A ring magnet on a pneumatic piston trips switches outside the cylinder. This part keeps the magnet in place and passes the rod's clamping force to the piston.

- Magnet: rubber-bonded, 24 × 18 × 5 mm, magnetised along its axis, on a piston seat 4.9 mm high.
- The piston's top is 17.8 mm across. In its middle is an O-ring recess with a 10 mm mouth, which must be closed.
- The rod's 6.97 mm spigot passes through. Its shoulder presses from above, out to a diameter of 9.4 mm, with 2.3 kN.
- A soft 19 mm stop ring rests on top and brings 344 N.
- The cylinder bore is 25 mm and must not be touched.
- Up to 4 mm of height is free.
- 6,000 a year.

The rod presses inside a diameter of 9.4 mm, but the piston supports only outside 10 mm. The retainer must bridge that step, so it can't be a thin washer. At 3 mm thick it carries the 2.3 kN in shear at 2,300 / (π × 9.7 × 3) = 25 MPa, and it keeps the O-ring shut in.

It is turned from brass C360. Steel on the magnet's end face would draw part of the field away from the switches.

The outside is 24.6 mm: it covers the whole magnet and stays 0.2 mm clear of the bore. The magnet stands 0.1 mm proud of its seat, so the flat underside nips it without crushing it. The hole is 7 mm, a close fit on the spigot, and all edges are broken by 0.2 mm.

The part in build123d (millimetres):

```python
"""Magnet retainer."""

from build123d import *

ROD_RING_ID = 7
RETAINER_D, RETAINER_T, RETAINER_EDGE = 24.6, 3, 0.2
SPIGOT_HOLE = ROD_RING_ID
ON_BASE = (Align.CENTER, Align.CENTER, Align.MIN)

with BuildPart() as retainer:
    Cylinder(RETAINER_D / 2, RETAINER_T, align=ON_BASE)
    Hole(SPIGOT_HOLE / 2)
    chamfer(retainer.edges().filter_by(GeomType.CIRCLE), RETAINER_EDGE)

result = retainer.part
```
